This is the underside of a desk robot's torso (z from the desk, front at -y), standing on a deck at z 35.3 mm with a hollow 15 mm spigot 1.5 mm high, through which two leads with plugs up to 10.8 mm across come up from the base, and held by three 2.9 mm screws at 15 mm radius (0°, 120°, 240°) that reach up to z 43. Above it, four frame legs at x ±18.5, y ±11.5 clamp a circuit board, underside at z 45.5, by 2 mm screws from below, each pulled with up to 69 N when the robot's face is pushed; two 2.8 mm leads must be tied near x 0, y 12, z 68.5, above a 4.5 mm hole in the board. The two outer shells, 2.2 mm thick, meet it at a wavy seam from z 45.7 at the front and back to 53.5 at the sides, and their lower screws, 2 mm, run along y at x ±31, z 56, with a 2 mm gap at y -11.5 for something to clamp; 10,000 a year, indoors.

Most of what holds the torso together meets here, from below and from above, so I want one stiff moulding whose features all draw vertically. ABS with 2.2 mm walls and a 1.9 mm floor does that without slides.

Four hollow columns, 7 mm across at the top, rise to the board at z 45.5. Their screw heads sit inside them, under 2 mm of plastic, so short screws reach the legs, and the columns take their pull down to the floor. Three bosses for the deck's screws end at z 44, 1.5 mm below the board.

Two upright forks fill the shells' 2 mm gaps. Their screw slots are open at the top, because a round hole along y would need a slide. A slim post rises to z 71.5 for the cable tie. At the seam a 1.2 mm lip stands inside the shells and hides the joint.

CAD program (build123d, mm):

```python
"""Torso bowl."""

import math
from functools import cache
from build123d import *

WALL = 2.2
DRAFT, PIN_DRAFT = 0.7, 0.55  # degrees: on bosses and ribs, and on long pins and walls
LIP_H, LIP_W, LIP_PLAY = 1.2, WALL / 2, 0.1  # half lap at the seams
CLEAR = 2.3
WELL = 4.4
BIG_PILOT = 2.3
BIG_BOSS = 5.8
SEAT = 2  # plastic under a screw's head
LEAD_IN = 0.4
BASE_TOP = 34
DECK_TOP = 35.3
POST_R = 15
POST_ANGLES = (0, 120, 240)
SPIGOT_D = 15
TORSO_W, TORSO_D, TORSO_N = 88, 82, 3.5
BELLY_Z, TORSO_UP, TORSO_DOWN = 73, 37, 38.8
BOWL_SEAM, BOWL_SLOPE = [(0, 47.7), (12, 47.7), (22, 47.8), (30, 49), (37, 51.4), (44, 53.9), (80, 69)], 3  # x, z; it drops so many degrees to the front and the back
COLLAR_R = 25.6
LEG_X = 18.5
LEG_Y = 11.5
JUNCTION_Z = 45.5
TIE_AT, TIE_Z, TIE_POST = (0, 12), 68.5, 3.2  # the two neck leads are tied to a post above their plugs
SHELL_SCREWS = [(26, 101), (31, 56)]  # x, z, on both sides
LUG_Y, LUG_T, LUG_W = -11.5, 2, 6.4  # forks that the shell screws clamp
DOWN = (0, 0, -1)
BACK = (0, 1, 0)


def corners(x, y):
    return [(x, y), (-x, y), (-x, -y), (x, -y)]


def polar(r, angle):
    return r * math.cos(math.radians(angle)), r * math.sin(math.radians(angle))


LEGS = corners(LEG_X, LEG_Y)
POSTS = [polar(POST_R, a) for a in POST_ANGLES]
SHELL_POINTS = [(way * x, z) for x, z in SHELL_SCREWS for way in (1, -1)]


def rod(start, end, d, draft=0.0):
    """A pin, boss or hole of diameter d at its start; it widens toward its end by the draft."""
    way = Vector(end) - Vector(start)
    at = Plane(Vector(start), z_dir=way)
    if not draft:
        return Solid.make_cylinder(d / 2, way.length, at)
    return Solid.make_cone(d / 2, d / 2 + way.length * math.tan(math.radians(draft)), way.length, at)


def post(x, y, z0, z1, d, draft=0.0):
    return rod((x, y, z0), (x, y, z1), d, draft)


def cored(start, way, depth, d):
    """A screw's hole from its mouth at start, where its pin is drawn out."""
    start, way = Vector(start), Vector(way)
    return rod(start - way, start + way * depth, d + 6 * math.tan(math.radians(PIN_DRAFT)), -PIN_DRAFT)


def mouth(x, y, z, way, d):
    """The lead-in of a hole of diameter d that runs from z in the direction way."""
    return post(x, y, z + way * LEAD_IN, z - way * 0.1, d - 0.02, 40)


def slab(xs, ys, zs, along="z", draft=DRAFT):
    """A rib or pocket between those limits at the first limit along its axis; it widens toward the second by the draft."""
    k, limits = "xyz".index(along), [xs, ys, zs]
    grow = abs(limits[k][1] - limits[k][0]) * math.tan(math.radians(draft))
    (a0, a1), (b0, b1) = (sorted(limits[(k + i) % 3]) for i in (1, 2))
    ends = []
    for level, g in zip(limits[k], (0, grow)):
        ring = [(level, a, b) for a, b in ((a0 - g, b0 - g), (a1 + g, b0 - g), (a1 + g, b1 + g), (a0 - g, b1 + g))]
        ends.append([tuple(p[(i - k) % 3] for i in range(3)) for p in ring])
    sides = [[ends[0][i], ends[0][i - 1], ends[1][i - 1], ends[1][i]] for i in range(4)]
    return Solid(Shell([Face(Wire.make_polygon(points)) for points in ends + sides])).fix()


def block(xs, ys, zs):
    return Solid.make_box(*(abs(b - a) for a, b in (xs, ys, zs)), Plane((min(xs), min(ys), min(zs))))


def oval_point(angle, rx, ry, n, cy=0, egg=0):
    c, s = polar(1, angle)
    k = (abs(c) ** n + abs(s) ** n) ** (-1 / n)
    return rx * k * c, cy + ry * k * s - egg * (1 - (k * s) ** 2)


def loop(points):
    return Wire([Edge.make_spline(points, periodic=True, parameters=list(range(len(points) + 1)))])


def oval(z, *size):
    """A closed outline at z: half sizes rx and ry, fullness n (2 is an ellipse), middle at y = cy, widest line egg below it."""
    count = 48 if size[2] > 3 or size[0] > 50 else 24
    return loop([Vector(*oval_point(45 + 360 * k / count, *size), z) for k in range(count)])


def skin(rows, wall=0.0, seam=True, tilt=0.0):
    """A smooth body through rows (z, rx, ry, n, cy, egg), or the room a wall inside it; a first row on a seam keeps its level, and the last is tilted about y."""
    sections, up = [], math.copysign(1, rows[-1][0] - rows[0][0])
    for k, row in enumerate(rows):
        a, b = rows[max(k - 1, 0)], rows[min(k + 1, len(rows) - 1)]
        leans = [math.atan2(a[i] - b[i], abs(b[0] - a[0])) * bool(k or not seam) for i in (1, 2)]
        drop = wall * math.sin(sum(leans) / 2)
        ins = [wall * math.cos(t) + (wall * math.sin(t) - drop) * math.sin(t) / max(math.cos(t), 0.3) for t in leans]
        z = row[0] - up * drop
        section = oval(z, row[1] - ins[0], row[2] - ins[1], *row[3:])
        sections.append(section.rotate(Axis((0, 0, z), BACK), tilt * row[0] / rows[-1][0]) if tilt else section)
    return Solid.make_loft(sections)


def torso_row(angle):
    r, z = oval_point(angle, TORSO_W / 2, TORSO_UP if angle > 0 else TORSO_DOWN, TORSO_N)
    return BELLY_Z + z, r, r - (TORSO_W - TORSO_D) / 2 * (r - COLLAR_R) / (TORSO_W / 2 - COLLAR_R), 2, 0, 0


TORSO_ROWS = [torso_row(-64 + 8 * k) for k in range(17)]


@cache
def torso(wall=0.0):
    return skin(TORSO_ROWS, wall, seam=False)


def below_seam(lift, way):
    """All that lies under the seam between bowl and shells, in front (way -1) or behind (1); its slope is the shells' draft and shut-off."""
    points = [Vector(x, 0, z + lift) for x, z in [(-x, z) for x, z in BOWL_SEAM[:0:-1]] + BOWL_SEAM]
    rest = [points[-1], Vector(points[-1].X, 0, 0), Vector(points[0].X, 0, 0), points[0]]
    face = Face(Wire([Edge.make_spline(points), *(Edge.make_line(a, b) for a, b in zip(rest, rest[1:]))]))
    slope = Vector(0, way, -math.tan(math.radians(BOWL_SLOPE)))
    return Solid.extrude(face.translate(slope * -4), slope * 90)


def bowl_side(lift):
    front, back = (below_seam(lift, way) & block((-99, 99), (0, way * 99), (-9, 99)) for way in (-1, 1))
    return front + back


def fork(x, z, foot):
    """An upright lug with a slot for a shell screw."""
    lug = slab((x - LUG_W / 2, x + LUG_W / 2), (LUG_Y - LUG_T / 2 + 0.03, LUG_Y + LUG_T / 2 - 0.03), (z + 2, foot), draft=PIN_DRAFT)
    return lug - [rod((x, LUG_Y - 3, z), (x, LUG_Y + 3, z), CLEAR), block((x - CLEAR / 2, x + CLEAR / 2), (LUG_Y - 3, LUG_Y + 3), (z, z + 5))]


floor = DECK_TOP + WALL
lap = (torso(LIP_W + LIP_PLAY / 2) - torso(WALL - 0.08)) & bowl_side(-0.1) & block((-60, 60), (-60, 60), (DECK_TOP + 5, BELLY_Z))
with BuildPart() as bowl:
    add(torso() & bowl_side(0))
    add(torso(WALL), mode=Mode.SUBTRACT)
    add([Solid.extrude(face, (0, 0, LIP_H + 0.1)) for face in lap.faces().filter_by(lambda f: f.bounding_box().min.Z > DECK_TOP + 6)])  # upright lip
    add(block((-40, 40), (-40, 40), (0, DECK_TOP)), mode=Mode.SUBTRACT)
    for x, y in LEGS:  # wells for the frame's screws
        add(post(x, y, JUNCTION_Z, floor - 1, WELL + 2.6, DRAFT))
        add([post(x, y, JUNCTION_Z - SEAT, BASE_TOP, WELL, DRAFT), post(x, y, floor, JUNCTION_Z + 1, CLEAR)], mode=Mode.SUBTRACT)
    for x, y in POSTS:  # bosses for the base's screws
        add(post(x, y, JUNCTION_Z - 1.5, floor - 1, BIG_BOSS, DRAFT))
        add(cored((x, y, JUNCTION_Z - 1.5), DOWN, JUNCTION_Z - BASE_TOP, BIG_PILOT), mode=Mode.SUBTRACT)
    add([post(0, 0, BASE_TOP, floor + 1, SPIGOT_D + 0.2), mouth(0, 0, DECK_TOP, 1, SPIGOT_D + 0.2)], mode=Mode.SUBTRACT)
    add(post(*TIE_AT, TIE_Z + 3, floor - 1, TIE_POST - 0.06, PIN_DRAFT))
    add([fork(x, z, DECK_TOP) & torso(WALL * 0.7) for x, z in SHELL_POINTS[2:]])

result = bowl.part
```
